Design the seat that joins a tilting gripper's fork to the side of the lifting ram. The ram's side is a tube face 120 mm wide, whose lower end is 75 mm below the seat's centre. The fork brings a flat web, 20 mm thick, with M12 threads at ±82 mm across and ±48 mm in height. Screws go in from the ram's side, and the fork must come off for service.

The pivot lies 70 mm out from the joint face and 240 mm below the seat's centre. It carries 2.4 kN of weight. When the cups press on a stack, a further 1.4 kN pushes it toward the ram. The tilt cylinder can load it with 4.7 kN, down and away from the ram at 23 degrees from vertical, or with 4.4 kN the opposite way. Indoor use, 30 a year.

Weight and push both try to open the joint's top. About the plate's lower edge they bring 2.4 x 70 + 1.4 x 170 = about 0.4 kN·m. With the top screws 118 mm above that edge, that pulls roughly 1.7 kN on each, light work for M12. The tilt cylinder's push or pull, taken with the weight, gives a smaller moment.

The seat is an S235 plate, 200 x 140 x 20 mm, laser cut and welded to the tube. Its width carries it 40 mm past the tube on both sides, so the screw heads stand clear and a key reaches them. At 140 mm high it ends 5 mm above the tube's lower end.

Between tube edge and screw there is a 22 mm arm, which 20 mm of plate carries at around 12 MPa. The four 13.5 mm holes are drilled after welding, so they still meet the fork's threads.

The part in CadQuery (millimetres):

```python
"""Ram flange."""

import cadquery as cq


def four(x, y):
    return [(-x, -y), (x, -y), (x, y), (-x, y)]


CLEAR = {3: 3.4, 4: 4.5, 5: 5.5, 6: 6.6, 8: 9, 10: 11, 12: 13.5, 14: 15.5, 16: 17.5, 20: 22}
CORNER = 5
PLATE = 20
RAM_FLANGE = (200, 140)
RAM_FLANGE_HOLES = four(82, 48)
size = (*RAM_FLANGE, PLATE)
holes = RAM_FLANGE_HOLES
hole = CLEAR[12]

result = (
    cq.Workplane("XY")
    .box(*size, centered=(True, True, False))
    .edges("|Z")
    .fillet(CORNER)
    .faces(">Z")
    .workplane(origin=(0, 0, size[2]))
    .pushPoints(holes)
    .hole(hole)
)
```
